A rubber track on a 300 g indoor robot needs a free-running wheel at its rear end, two per robot and 120,000 a year. Taking the track's middle plane on the axle as datum, outward positive, the wheel runs on a greased 3 mm steel pin between a boss face at -2.5 mm and a 6 mm pin head at +9.9 mm; the boss and its gussets widen inward to 17.5 mm across at -11, and the frame's ribs lie at -11.6. Round the pin head a 9 mm bush of the side cover also reaches in to +9.9, and the wheel's ribs must stay clear of it. The track is 22.8 mm wide and 1.5 mm thick, bends at 12.5 mm inner radius, and has two rows of teeth, 1 mm high and 9 mm wide, that start 1.8 mm either side of the middle at twelve pitches a turn; the wheel turns at up to 150 rpm and bears 16 N when a cat leans on the robot, plus about 4 N from the belt.

Acetal runs on greased steel without a separate bearing, and moulding gives the grooves for nothing. The bore is 3.25 mm. Its parallel journal is 4.6 mm long and centred on the track, so belt load does not tip the wheel; 20 N on 3 x 4.6 mm is 1.4 MPa. Beyond the journal the bore opens with draft. The hub is 12 mm long, which leaves 0.4 mm of end play.

The rim has twelve grooves, 1.2 mm deep for the 1 mm teeth. They stop at a 3 mm centre land that runs between the two rows of teeth with 0.3 mm each side, so the track is guided without flanges.

A 2.2 mm web with six ribs on its outer side joins hub and rim. The inner side is left hollow, 9.8 mm in radius, to pass over the pin's boss and gussets.

The model, in CadQuery:

```python
"""Idler."""

import math
import cadquery as cq

FINE_DRAFT = 0.6
TRACK_X = 32.5
WHEEL_R = 12.5
WHEEL_TEETH = 12
TOOTH_H = 1.0
LAND_W = 3  # the wheels' centre land, which runs between the two rows of teeth
RIM_R, WHEEL_W, HUB_D, WEB_T = 9.8, 22, 6, 2.2
SPOKES, SPOKE_T, SPOKE_END = 6, 1.2, 9
PIN_D = 3
PIN_L = 22
PIN_END_X = 20.4
PIN_BOSS_X = 30
JOURNAL_L = 4.6


def slope(degrees):
    return math.tan(math.radians(degrees))


def turned(*outline):
    """A round feature about z, from its (radius, z) outline."""
    return cq.Workplane("XZ").polyline(outline).close().revolve(360, (0, 0, 0), (0, 1, 0))


def wheel_rim():
    """The grooved rim, web and spokes of a wheel, about z."""
    half, root = WHEEL_W / 2, WHEEL_R - TOOTH_H - 0.2
    draft = slope(FINE_DRAFT)

    # drafted both ways from the middle
    end_r = WHEEL_R - half * draft
    rim = turned((0, -half), (end_r, -half), (WHEEL_R, 0), (end_r, half), (0, half))

    floor, top = WEB_T / 2, WEB_T / 2 + WHEEL_W
    hollow = (
        turned((0, floor), (RIM_R, floor), (RIM_R + WHEEL_W * draft, top), (0, top))
        .faces("<Z")
        .edges()
        .fillet(0.6)
    )
    rim = rim.cut(hollow).cut(hollow.mirror("XY"))

    groove = (
        cq.Workplane("XY", origin=(root, 0, -half))
        .polyline([(-0.1, -0.95), (1.6, -1.75), (1.6, 1.75), (-0.1, 0.95)])
        .close()
        .extrude(half - LAND_W / 2, taper=FINE_DRAFT)
    )
    for i in range(WHEEL_TEETH):
        tool = groove.rotate((0, 0, 0), (0, 0, 1), i * 360 / WHEEL_TEETH)
        rim = rim.cut(tool).cut(tool.mirror("XY"))

    spoke = (
        cq.Workplane("XY", origin=((HUB_D / 2 + RIM_R) / 2, 0, 0))
        .rect(RIM_R - HUB_D / 2 + 1, SPOKE_T)
        .extrude(SPOKE_END, taper=FINE_DRAFT)
    )
    for i in range(SPOKES):
        rim = rim.union(spoke.rotate((0, 0, 0), (0, 0, 1), 180 / WHEEL_TEETH + i * 360 / SPOKES))
    return rim


def make_idler():
    start, end = PIN_BOSS_X + 0.2 - TRACK_X, PIN_END_X + PIN_L - 0.2 - TRACK_X
    draft = slope(FINE_DRAFT)
    hub_r, bore_r, lead = HUB_D / 2, (PIN_D + 0.25) / 2, 0.3
    journal_end = start + JOURNAL_L

    hub = turned(
        (0, start),
        (hub_r, start),
        (hub_r - start * draft, 0),
        (hub_r + end * draft, 0),
        (hub_r, end),
        (0, end),
    )
    # straight along the journal, then drafted out to the end
    bore = turned(
        (0, start),
        (bore_r, start),
        (bore_r, journal_end),
        (bore_r + (end - journal_end) * draft, end),
        (0, end),
    )
    mouth = turned((0, end - lead), (bore_r, end - lead), (bore_r + lead, end), (0, end))
    return wheel_rim().union(hub).cut(bore).cut(mouth)


result = make_idler()
```
